Where a welding robot's forearm rolls on its elbow, an open gap would show the reducer and its screws to spatter. This part turns with the forearm and covers the gap.

- Datum: front face of the fixed elbow barrel, x = 0, on the roll axis. The barrel is 180 mm across.
- Fixed reducer body: 130 mm across, up to x 15 mm.
- Turning reducer flange: 160 mm across, from x 16 to 33 mm, with twelve 5.5 mm holes on a 148 mm circle.
- Forearm: 184 mm across, rear face at x 30 mm, with M5 threads behind the flange's holes.
- The same twelve screws, put in from the elbow side before forearm and reducer are fitted to the elbow, hold this part, flange and forearm together.
- Peak torque in the joint is 190 N m, and the forearm tilts it with up to 350 N m.
- 1,000 a year.

Everything here is round, so I turn it from aluminium tube, drill it on the mill and paint only the outside. It is 188 mm across and 28 mm wide, and leaves 1.5 mm to the fixed barrel and 0.5 mm to the forearm.

Inside, a 6 mm web lies against the reducer flange under the screw heads. Its 132 mm bore clears the fixed body by 1 mm all round. A 160.2 mm bore slips over the flange and centres the ring. On the other side the web is set back 8.5 mm, so the 5 mm screw heads stay below the rim and off the barrel.

At peak torque each screw holds 190 / (12 × 0.074) = 214 N, which needs about 1.4 kN of preload at a friction of 0.15. Tilting pulls on the worst screw with another 4 × 350 / (12 × 0.148) = 0.8 kN. Moderate tightening therefore does, and that spares the aluminium under the small heads. The web and the bores stay bare: paint in the clamped joint would creep and slacken the screws, and the 160.2 mm bore has only 0.1 mm to spare all round.

The model, in CadQuery:

```python
"""Collar. z runs along the roll axis toward the forearm; z = 0 is the rim on the elbow side, at x = 1.5 mm."""

import cadquery as cq

COLLAR_D = 188
COLLAR_WIDTH = 28
COLLAR_CIRCLE = 148
# Radius and height of each point of the turned profile, chamfers included
COLLAR = [
    (166 / 2, 0.5),
    (166 / 2 + 0.5, 0),
    (COLLAR_D / 2 - 1.5, 0),
    (COLLAR_D / 2, 1.5),
    (COLLAR_D / 2, COLLAR_WIDTH - 1.5),
    (COLLAR_D / 2 - 1.5, COLLAR_WIDTH),
    (160.2 / 2 + 0.8, COLLAR_WIDTH),
    (160.2 / 2, COLLAR_WIDTH - 0.8),
    (160.2 / 2, 14.5),
    (132 / 2, 14.5),
    (132 / 2, 8.5),
    (166 / 2, 8.5),
]

collar = cq.Workplane("XZ").polyline(COLLAR).close().revolve(360, (0, 0, 0), (0, 1, 0))

# screw holes
COLLAR_HOLES = (
    cq.Workplane("XY", origin=(0, 0, 8.5))
    .polarArray(COLLAR_CIRCLE / 2, 15, 360, 12)
    .circle(5.5 / 2)
    .extrude(14.5 - 8.5)
)

result = collar.cut(COLLAR_HOLES)
```
